This piece of a strapping tool carries two holding pawls and both lever stops, and leads their torque into the frame. Positions are from the feed shaft's axis, seen from the front.
- Shaft journals: 19.96 mm in front, 13.96 mm behind.
- Lever head between them: 18 mm wide, leaning 19.7° right, swinging 70° left. Its stops: heel, flat at 22 mm, 125° anticlockwise of the lever; flank, 12 mm left of its centreline.
- Two 5.8 mm pawls on one 6.03 mm pin, 28.5 mm left, 0.8 mm up; 4.5 mm springs seated at 41.5 mm, 15.3° below left.
- Frame peg: 12 mm, 38.5 mm left, 13 mm down, reaching 5.8 mm into the 26.8 mm wide space.
- Lifting moves the shaft 5.8 mm right and 3.8 mm up, starting at 27°.
- Torque: 128 Nm from the pawls plus 135 Nm on the rest stop.
- Dust, damp; 2,000 a year.

Torque has to reach the frame while the shaft stays free to lift, so a slot in this piece slides on the peg. It slopes at 25 degrees, close to the shaft's first movement, so little of the torque pushes the shaft along its path. Both torques together load the peg with 263,000 / 40.4 = 6.5 kN, or 6,500 / (12 x 5.6) = 97 MPa. The slot's jaws reach 9.5 mm past the peg's centre, and lifting uses about 7 mm of that.

Two 4 mm plates straddle the lever head with 0.2 mm play on each side. A bridge joins them, and its flat and slanted faces are the lever stops. Around the pawl pin the metal is 7.2 mm thick on each side of a 12 mm slot that takes both pawls. Two blind 5 mm bores hold the springs.

It is forged in 42CrMo4, milled and hardened to 38 HRC, with ground shaft bores.

CAD program (CadQuery, mm):

```python
"""Pawl carrier, about the feed shaft's axis and midway between its outer faces. It is drawn turned: in the tool, +z points left and 15.3 degrees down."""

from math import asin, atan2, cos, degrees, dist, radians, sin
import cadquery as cq

END_PLAY = 0.2
ANCHOR = (64.5, 17.5)
ANCHOR_D = 12
ANCHOR_SLOPE = 25
ANCHOR_IN = 6
BAR_ROOT = (24, 16)
LEAN = 19.7
AXLE = (103, 30.5)
FRONT_BEARING, REAR_BEARING = (14, 20, 12), (20, 26, 16)  # ISO 3245 drawn cups elsewhere on the shaft (bore, outside, length); only their bore sizes are used here
REAR_Y = (43.2, 59.4)
HEAD_R = 21
HEAD_W = 18
FORK_W = 12
FORK_FLOOR = 35
STROKE = 70
PAWL_R = 28.5
PAWL_HALF = 17
PAWL_PIN_D = 6
PAWL_SPRING_BORE = 5
PAWL_SPRING_SEAT = 41.5
CARRIER_T, CARRIER_TURN, CARRIER_FACE, CARRIER_HUB, JAW = 4, 125, 22, 12, (6.5, 8.5, 3)


def turned(point, angle, origin=(0, 0)):
    """A point given about origin, turned anticlockwise."""
    c, s = cos(radians(angle)), sin(radians(angle))
    return origin[0] + point[0] * c - point[1] * s, origin[1] + point[0] * s + point[1] * c


def seen_from(origin, point):
    return point[0] - origin[0], point[1] - origin[1]


CARRIER_Y = REAR_Y[1] + END_PLAY
HEAD_Y = CARRIER_Y + CARRIER_T + END_PLAY + HEAD_W / 2
CARRIER_HALF = HEAD_Y - CARRIER_Y
PAWL = turned((0, PAWL_R), -PAWL_HALF)


def belt(circles, y0, y1):
    """A plate of arcs and their tangents, anticlockwise round circles (x, z, radius); a negative radius is hollow."""
    lines = []
    for (*a, ra), (*b, rb) in zip(circles, circles[1:] + circles[:1]):
        way = degrees(atan2(b[1] - a[1], b[0] - a[0]) + asin((ra - rb) / dist(a, b)))
        lines.append((turned((0, -ra), way, a), turned((0, -rb), way, b)))
    profile = cq.Workplane("XZ", origin=(0, y1, 0)).moveTo(*lines[0][0])
    for k, (_, end) in enumerate(lines):
        following = (k + 1) % len(lines)
        profile = profile.lineTo(*end)
        if circles[following][2]:
            profile = profile.tangentArcPoint(lines[following][0], relative=False)
    return profile.close().extrude(y1 - y0)


def hole(point, y0, y1, d):
    """A cylinder along y, to be cut at a point of the side view (x, z)."""
    return cq.Workplane("XZ", origin=(0, y1, 0)).moveTo(*point).circle(d / 2).extrude(y1 - y0)


CARRIER_RIM = [(8, 36, 8), (-4, 38, 6), (-13, CARRIER_FACE + 3, 3)]


def by_anchor(along, across=0):
    """A point of the carrier, measured from the frame's peg toward the mouth of its slot."""
    return turned(seen_from(AXLE, turned((-along, across), ANCHOR_SLOPE, ANCHOR)), LEAN - CARRIER_TURN)


CARRIER_JAWS = [CARRIER_RIM[0], *[(*by_anchor(JAW[0], side * JAW[1]), JAW[2]) for side in (1, -1)]]


def anchor_slot():
    """It lies close to the shaft's first movement, so the frame takes the torque of pawls and lever stops, and little of it pushes the shaft along its path."""
    radius = (ANCHOR_D + END_PLAY) / 2
    ends = [(*by_anchor(-1), radius), (*by_anchor(2 * JAW[0]), radius)]
    return belt(ends, -CARRIER_HALF, ANCHOR_IN - CARRIER_HALF)


def clevis_corners():
    """The fork's bridge: its flat face stops the tension head's heel, and its slanted one the neck."""
    angle, flank = STROKE - CARRIER_TURN, -BAR_ROOT[0] / 2
    near = (CARRIER_FACE - flank * sin(radians(angle))) / cos(radians(angle))
    return [(*turned((flank, near), angle), 0), (*turned((flank, near + 6.5), angle), 0), *CARRIER_RIM]


inner = CARRIER_HALF - CARRIER_T

# a fork round the tension head; the frame's peg keeps it from turning
carrier = (
    belt([(0, 0, HEAD_R), *CARRIER_JAWS], -CARRIER_HALF, -inner)
    .union(belt([*CARRIER_JAWS, CARRIER_RIM[-1]], -inner, -FORK_W / 2))
    .union(belt(clevis_corners(), -inner, inner))
    .union(belt([(0, 0, CARRIER_HUB), *clevis_corners()[1:]], inner, CARRIER_HALF))
    .cut(cq.Workplane("XY").box(2 * FORK_FLOOR, FORK_W, FORK_FLOOR, centered=(True, True, False)))
    .cut(anchor_slot())
    .cut(hole((0, 0), -CARRIER_HALF, -inner, REAR_BEARING[0]))
)
for place, d in [((0, 0), FRONT_BEARING[0]), (PAWL, PAWL_PIN_D)]:
    carrier = carrier.cut(hole(place, -CARRIER_HALF, CARRIER_HALF, d))

spring_bores = (
    cq.Workplane("XY", origin=(0, 0, FORK_FLOOR))
    .pushPoints([(0, -FORK_W / 4), (0, FORK_W / 4)])
    .circle(PAWL_SPRING_BORE / 2)
    .extrude(PAWL_SPRING_SEAT - FORK_FLOOR)
)
carrier = carrier.cut(spring_bores)

result = carrier
```
